Upper half of a robot cleaner's right wheel housing; 100,000 yearly. Datum: x outboard from the robot's centre, y forward from the axle, z above floor.

- Lower half: seam at z 32.5, outline x/y 92.3/−37.5, 139.5/−37.5, 139.5/39.5, 118.5/39.5, 118.5/75.2, 92.3/75.2; lip 1.2 mm high, 1.2 mm inside.
- ST2.9 screws: 101/−41.5, 143.5/−27, 122.7/43.7.
- Swinging arm, x 95 to 114: pivots at y 57.6, z 32.5 on a 27.8 mm sleeve inboard and an 8 mm stub outboard. Above the axle it pushes up at z 52.8, with 32 N at worst.
- Its 3 mm finger, x 95 to 112, rear face at y 61.6, reaches z 59.8. It must stop the arm at 20.3° of drop and press a 12.8 x 6.5 x 5.8 mm switch: plunger 2.2 mm out, two 2.05 mm holes 6.5 mm apart, 5 mm behind its face.
- Spring: 14 N forward at x 110, y −7.7, z 61.
- Wheel with tyre: 65 mm, x 118 to 135.
- Ceiling: z 72.

One PC-ABS moulding with 2.2 mm walls covers the wheel and carries spring, switch and both stops, so their positions depend on one mould.

A flat shelf at z 55.5 covers the arm. A small pad under it, above the axle, reaches down to z 52.8 and takes the wheel's push. Over the tyre the shelf rises into an arch of 39.8 mm inside radius, which leaves 1.7 mm over the tread. The arch's inboard wall stands 1.4 mm beside the tyre.

The finger passes through a slot in the shelf. The slot's rear edge, at y 53.3, meets it at 20.3° and ends the drop. The switch lies on the shelf just behind, held by a peg and a screw.

The spring hooks round a 5.4 mm post, 5.5 mm above the shelf. That gives 14 x 5.5 = 77 N mm, or about 5 MPa at its foot.

Half bores of 28.1 and 8.25 mm close over the pivots. A rebate fits over the lower half's lip with 0.15 mm to spare.

The model, in CadQuery:

```python
"""Right hood."""

import math
import cadquery as cq

RADIUS, HEIGHT = 160, 90
THIN = 2
DRAFT = 0.6
LEAN = math.tan(math.radians(DRAFT))
PILOT = 2.3
CLEAR = 3.2
SMALL_BOSS = 4.8
FINE = 0.6
COARSE = 0.8
PINION = 12
WHEEL_D = 65
AXLE_Z = WHEEL_D / 2
WHEEL_TEETH = (48, 48, 42)
STAGES = [m * (PINION + z) / 2 for m, z in zip((FINE, FINE, COARSE), WHEEL_TEETH)]
ARM = sum(STAGES)
ARM_X = 95
ARM_DEEP = 17
ARM_TAIL = 20.3
SLEEVE_D, STUB_D = 27.8, 8
WHEEL_DROP = 20
ARM_SWING = math.degrees(math.asin(WHEEL_DROP / ARM))
FINGER_X = -4
SPRING_EYE = (-1.5, 28.5)
SPRING_X = 110
SPRING_POST_Y = -5
MODULE_PLAN = [(92.3, -37.5), (139.5, -37.5), (139.5, 39.5), (118.5, 39.5), (118.5, 75.2), (92.3, 75.2)]
MODULE_CORNERS, MODULE_WALL, SHELF, LUG_T = (3.5, 3.5, 3.5, 3.5, 6.5, 3.5), 2.2, 55.5, 2.5
ARCH_X = 114.7  # the hood's wall between spring and tyre
MODULE_SCREWS = [(101, -41.5), (143.5, -27), (122.7, 43.7)]
SWITCH_X, SWITCH_HOLES, BUTTON_OUT, BUTTON_PRESS = 99, 6.5, 2.2, 1.3


def toward(point, distance, angle):
    return point[0] + distance * math.cos(math.radians(angle)), point[1] + distance * math.sin(math.radians(angle))


def heading(a, b):
    return math.degrees(math.atan2(b[1] - a[1], b[0] - a[0]))


def level(z):
    return cq.Workplane("XY", origin=(0, 0, z))


def slab(x0, x1, y0, y1, z0, z1):
    """A box between these sizes."""
    return cq.Workplane("XY", origin=(x0, y0, z0)).box(x1 - x0, y1 - y0, z1 - z0, centered=False)


def post(point, d, z0, z1):
    """A round boss, d across at z0, that narrows toward z1."""
    high = abs(z1 - z0)
    way = cq.Vector(0, 0, math.copysign(1, z1 - z0))
    return cq.Workplane(obj=cq.Solid.makeCone(d / 2, d / 2 - high * LEAN, high, cq.Vector(*point, z0), way))


def discs(points, d, z0, z1):
    return level(z0).pushPoints(points).circle(d / 2).extrude(z1 - z0)


def band(a, b, z):
    """The outline of a belt drawn tight round two circles (x, y, radius)."""
    way = heading(a, b)
    side = math.degrees(math.acos((a[2] - b[2]) / math.dist(a[:2], b[:2])))
    start = toward(a, a[2], way - side)
    return (
        level(z)
        .moveTo(*start)
        .lineTo(*toward(b, b[2], way - side))
        .threePointArc(toward(b, b[2], way), toward(b, b[2], way + side))
        .lineTo(*toward(a, a[2], way + side))
        .threePointArc(toward(a, a[2], way + 180), start)
        .close()
    )


def module_outline(grow=0):
    plan = cq.Wire.makePolygon([cq.Vector(x, y, AXLE_Z) for x, y in MODULE_PLAN], close=True)
    face = cq.Face.makeFromWires(plan)
    for corner, radius in zip(MODULE_PLAN, MODULE_CORNERS):
        nearest = min(face.Vertices(), key=lambda v: math.dist((v.X, v.Y), corner))
        face = face.fillet2D(radius, [nearest])
    outline = cq.Workplane(obj=face.outerWire()).toPending()
    return outline.offset2D(grow) if grow else outline


def module_lugs(body, z0, z1):
    """Three ears on the shells of a wheel module."""
    roots = [(0, 3.4), (-3.4, 0), (-3.2, -3.2)]
    for (x, y), (dx, dy) in zip(MODULE_SCREWS, roots):
        body = body.union(band((x, y, 3.6), (x + 1.6 * dx, y + 1.6 * dy, 3.7), z0).extrude(z1 - z0))
    return body.cut(discs(MODULE_SCREWS, CLEAR, z0, z1))


def hood(inset):
    """An arch over the wheel and a shelf over the arm."""
    top = SHELF - inset
    arch = cq.Workplane("YZ", origin=(ARM_X, 1, 27)).circle(42 - inset).extrude(RADIUS - ARM_X)
    ahead = slab(0, RADIUS, MODULE_PLAN[2][1] - 10, RADIUS, 0, top)
    edge = MODULE_PLAN[3][0] - inset
    inboard = (
        cq.Workplane("XZ")
        .polyline([(0, 0), (edge, 0), (edge - top * LEAN, top), (0, top)])
        .close()
        .extrude(RADIUS, both=True)
    )
    wall = ARCH_X + inset
    above = (
        cq.Workplane("XZ")
        .polyline([(0, top), (wall - (HEIGHT - top) * LEAN, top), (wall, HEIGHT), (0, HEIGHT)])
        .close()
        .extrude(RADIUS, both=True)
    )
    return module_outline(-inset).extrude(40, taper=DRAFT).intersect(arch.union(ahead).union(inboard)).cut(above)


def finger_y(height):
    """Where the arm's finger stands at that height above the ground when the wheel has dropped."""
    swing = math.radians(ARM_SWING)
    return ARM - FINGER_X / math.cos(swing) - (height - AXLE_Z) * math.tan(swing)


BUTTON_Z = SHELF + 2.9
DROP_SWITCH_Y = round(finger_y(BUTTON_Z + 0.6) - BUTTON_OUT + BUTTON_PRESS, 1)  # the switch's face
DROP_HOLES = [(SWITCH_X + side * SWITCH_HOLES / 2, DROP_SWITCH_Y - 5) for side in (1, -1)]
SPRING_Z = AXLE_Z + SPRING_EYE[1]
SPRING_POST_TOP = SPRING_Z + 3.7


def make_right_hood():
    """The upper shell of a wheel module."""
    cover = module_lugs(hood(0), AXLE_Z, AXLE_Z + LUG_T)
    cover = cover.cut(hood(MODULE_WALL))
    cover = cover.cut(module_outline(-1.05).extrude(1.4))

    # pivot bores
    inboard, outboard = MODULE_PLAN[0][0], MODULE_PLAN[3][0]
    cover = cover.cut(cq.Workplane("YZ", origin=(inboard - 1, ARM, AXLE_Z)).circle((SLEEVE_D + 0.3) / 2).extrude(5))
    cover = cover.cut(cq.Workplane("YZ", origin=(outboard - 4, ARM, AXLE_Z)).circle((STUB_D + 0.25) / 2).extrude(5))

    cover = cover.cut(slab(ARM_X - 0.3, ARM_X + ARM_DEEP + 0.5, finger_y(SHELF), ARM + 8.5, SHELF - MODULE_WALL, SHELF))
    cover = cover.union(slab(ARM_X + 12, ARM_X + ARM_DEEP + THIN, -2, 2, AXLE_Z + ARM_TAIL, SHELF - 1))  # the arm bears here

    spring_post = (SPRING_X, SPRING_POST_Y)
    cover = cover.union(post(spring_post, 5.4, SHELF, SPRING_POST_TOP))
    rib = level(SHELF).center(SPRING_X, SPRING_POST_Y - 4).rect(2, 4).extrude(SPRING_Z - 0.4 - SHELF, taper=DRAFT)
    cover = cover.union(rib)  # the spring's hook lies on this rib
    pilot_deep = SPRING_POST_TOP - (SHELF + 1)
    cover = cover.cut(post(spring_post, PILOT + pilot_deep * LEAN, SPRING_POST_TOP, SHELF + 1))

    cover = cover.union(discs(DROP_HOLES[:1], SMALL_BOSS, SHELF - 4.6, SHELF))
    cover = cover.cut(discs(DROP_HOLES[:1], 1.6, SHELF - 4.6, SHELF))
    return cover.union(discs(DROP_HOLES[1:], 1.9, SHELF, SHELF + 3))


result = make_right_hood()
```
